We need the end cover for the electronics of a hollow robot joint, 59 mm across. z = 0 is its rear face, and heights run inward.

The frame offers a rim 55.97 mm across from z = 6.75 to 8.25, a 59 mm shoulder at 8.25, and two M2 threads at radius 25.3, 0° and 180°, with seats at 6.75. The driver board, 54.6 mm across and notched 7 mm wide at both threads, lies from 5.15 to 6.75. Its tallest part reaches down to 2.25.

Six transistors, each 3.3 mm square, stand in a row across 225° at radius 18.5, tops at 4.15. They shed about 1 W through a soft pad of 25 × 4 × 1.5 mm, to be squeezed by 0.3.

Two sockets, together 10.4 × 13.7 mm, pass out at x 16.6, y 2.7. Service pads lie near y 18.5 and y −14, a lamp at radius 26.5, 245°. A 10 mm cable bundle passes through the middle. Indoors, dry; 1,500 a year.

The cover is also the heat sink, so it is aluminium: 6061-T6, turned outside, milled inside and anodised. A plastic cover would insulate the transistors.

The floor is 1.5 mm thick, which leaves 0.75 mm to the tallest part. Under the transistors it stays thicker, as a step at z = 3.35. A seat sunk 0.4 mm into that step keeps the pad in place and sets its gap: 4.15 − 2.95 = 1.2 mm, so the 1.5 mm pad is squeezed by 0.3.

Two 6.4 mm posts rise to the frame's seats through the board's notches, so the screws clamp metal on metal and never load the board. Notches 2.1 mm deep take the screw heads.

A 56 mm skirt fits over the rim. The socket window leaves 0.15 mm all round. Five and three slots of 1.5 × 5.8 mm give access to the service pads, and an open edge notch shows the lamp. These openings suit a dry room and rule out splashes.

The part in CadQuery (millimetres):

```python
"""Rear cover."""

import math
import cadquery as cq

LENGTH, BODY_LENGTH = 71.68, 68.75  # with and without the bus sockets
MOUNT_DEPTH = 9
BORE_D = 12
RING_H = 11
BRIM_T = 3
BARREL_D = 59
HOUSING_L = 28
BRAKE_HOUSING_L = 9.5
Z_MOUNT = LENGTH - MOUNT_DEPTH
Z_RING = Z_MOUNT - RING_H
Z_HOUSING = Z_RING - BRIM_T
Z_SEAM = Z_HOUSING - HOUSING_L
Z_BACK = LENGTH - BODY_LENGTH
COVER_H = Z_SEAM - BRAKE_HOUSING_L - Z_BACK
EDGE, LEAD, POCKET_R = 0.2, 0.3, 1.6  # broken edge, lead-in, corner of a milled pocket
CLEAR = {2: 2.2, 2.5: 2.6}


def ring_of(pcd, count, start=0):
    """Centres of evenly spaced holes."""
    return [polar(pcd / 2, start + 360 * k / count) for k in range(count)]


def polar(r, angle):
    """The point r out along angle."""
    return r * math.cos(math.radians(angle)), r * math.sin(math.radians(angle))


COVER_BORE = 56
RIM_H = 1.5
RIM_Z = -BRAKE_HOUSING_L - RIM_H
BRIDGE_ANGLE = 225
DRIVER_T = 1.6
Z_DRIVER_TOP = Z_SEAM + RIM_Z
Z_DRIVER = Z_DRIVER_TOP - DRIVER_T
FET_H = 1
FET_ROW_R = 18.5
PAD_L, PAD_W, PAD_R, PAD_T, PAD_SQUEEZE, PAD_SUNK, PAD_ROOM = 25, 4, 1, 1.5, 0.3, 0.4, 0.2
BUS_W = 5.2
BUS_L = 13.7
BUS_R = 0.6
BUS_AT = (16.6, 2.7)
COVER_CHAMFER = 1
RIM_CHAMFER = 0.1
COVER_FLOOR_T, COVER_POCKET_D, COVER_POST_D, COVER_POST_H, HEAT_STEP_R = 1.5, 55.6, 6.4, COVER_H - RIM_H, 15.4
COVER_STEP = Z_DRIVER - FET_H - PAD_T + PAD_SQUEEZE + PAD_SUNK - Z_BACK
COVER_PCD = 50.6
NOTCH_W = 4.5
NOTCH_DEPTH = 2.1
COVER_SCREWS = ring_of(COVER_PCD, 2)
LAMP_ANGLE, LAMP_NOTCH_R, LAMP_NOTCH_W, LAMP_NOTCH_DEPTH = 245, 26.5, 3.2, 3.6
TAB_L = 6  # runs out past the rim
SLOT_W, SLOT_L, SLOT_R, WINDOW_PLAY = 1.5, 5.8, 0.55, 0.15
FIVE_SLOTS = [(-0.7 + 2.54 * k, 18.5) for k in range(5)]
THREE_SLOTS = [(2.8 + 2.8 * k, -14) for k in range(3)]


def screw_tabs(width, height, z=0):
    """Round-ended tabs or notches on the cover's screws, which run radially outward."""
    return (
        cq.Workplane("XY", origin=(0, 0, z))
        .pushPoints(ring_of(COVER_PCD + TAB_L, 2))
        .slot2D(TAB_L + width, width)
        .extrude(height)
    )


def cover_pocket(floor, deep):
    """Room for the driver between the screws' posts; the deep part leaves a step that takes the bridge's heat."""
    pocket = (
        cq.Workplane("XY", origin=(0, 0, floor))
        .circle(COVER_POCKET_D / 2)
        .extrude(COVER_H)
        .cut(screw_tabs(COVER_POST_D, COVER_H, floor))
    )
    if deep:
        step = (
            cq.Workplane("XY", origin=(HEAT_STEP_R, 0, floor))
            .box(BARREL_D, BARREL_D, COVER_H, centered=(False, True, False))
            .rotate((0, 0, 0), (0, 0, 1), BRIDGE_ANGLE)
        )
        pocket = pocket.cut(step)
    return (
        pocket.edges("|Z")
        .filter(lambda e: math.isclose(math.hypot(e.Center().x, e.Center().y), COVER_POCKET_D / 2, abs_tol=1e-4))
        .fillet(POCKET_R)
    )


pad_seat = (
    cq.Workplane("XY", origin=(FET_ROW_R, 0, COVER_STEP - PAD_SUNK))
    .rect(PAD_W + 2 * PAD_ROOM, PAD_L + 2 * PAD_ROOM)
    .extrude(COVER_H)
    .edges("|Z")
    .fillet(PAD_R + PAD_ROOM)
    .rotate((0, 0, 0), (0, 0, 1), BRIDGE_ANGLE)
)
slots = (
    cq.Workplane("XY")
    .pushPoints(FIVE_SLOTS + THREE_SLOTS)
    .rect(SLOT_W, SLOT_L)
    .extrude(COVER_H)
    .edges("|Z")
    .fillet(SLOT_R)
)
window = (
    cq.Workplane("XY")
    .center(*BUS_AT)
    .rect(2 * BUS_W + 2 * WINDOW_PLAY, BUS_L + 2 * WINDOW_PLAY)
    .extrude(COVER_H)
    .edges("|Z")
    .fillet(BUS_R + WINDOW_PLAY)
)
lamp_notch = (
    cq.Workplane("XY")
    .center(*polar(LAMP_NOTCH_R + TAB_L / 2, LAMP_ANGLE))
    .slot2D(TAB_L + LAMP_NOTCH_W, LAMP_NOTCH_W, LAMP_ANGLE)
    .extrude(LAMP_NOTCH_DEPTH)
)
screw_holes = cq.Workplane("XY").pushPoints(COVER_SCREWS).circle(CLEAR[2] / 2).extrude(COVER_H)

cover = (
    cq.Workplane("XZ")
    .polyline([
        (BARREL_D / 2 - RIM_CHAMFER, COVER_H),
        (BARREL_D / 2, COVER_H - RIM_CHAMFER),
        (BARREL_D / 2, COVER_CHAMFER),
        (BARREL_D / 2 - COVER_CHAMFER, 0),
        (BORE_D / 2 + EDGE, 0),
        (BORE_D / 2, EDGE),
        (BORE_D / 2, COVER_POST_H),
        (COVER_BORE / 2, COVER_POST_H),
        (COVER_BORE / 2, COVER_H - LEAD),
        (COVER_BORE / 2 + LEAD, COVER_H),
    ])
    .close()
    .revolve(360, (0, 0, 0), (0, 1, 0))
    .cut(cover_pocket(COVER_STEP, deep=False))
    .cut(cover_pocket(COVER_FLOOR_T, deep=True))
    .cut(pad_seat)
    .cut(slots)
    .cut(window)
    .cut(screw_tabs(NOTCH_W, NOTCH_DEPTH))
    .cut(lamp_notch)
    .cut(screw_holes)
)

result = cover
```
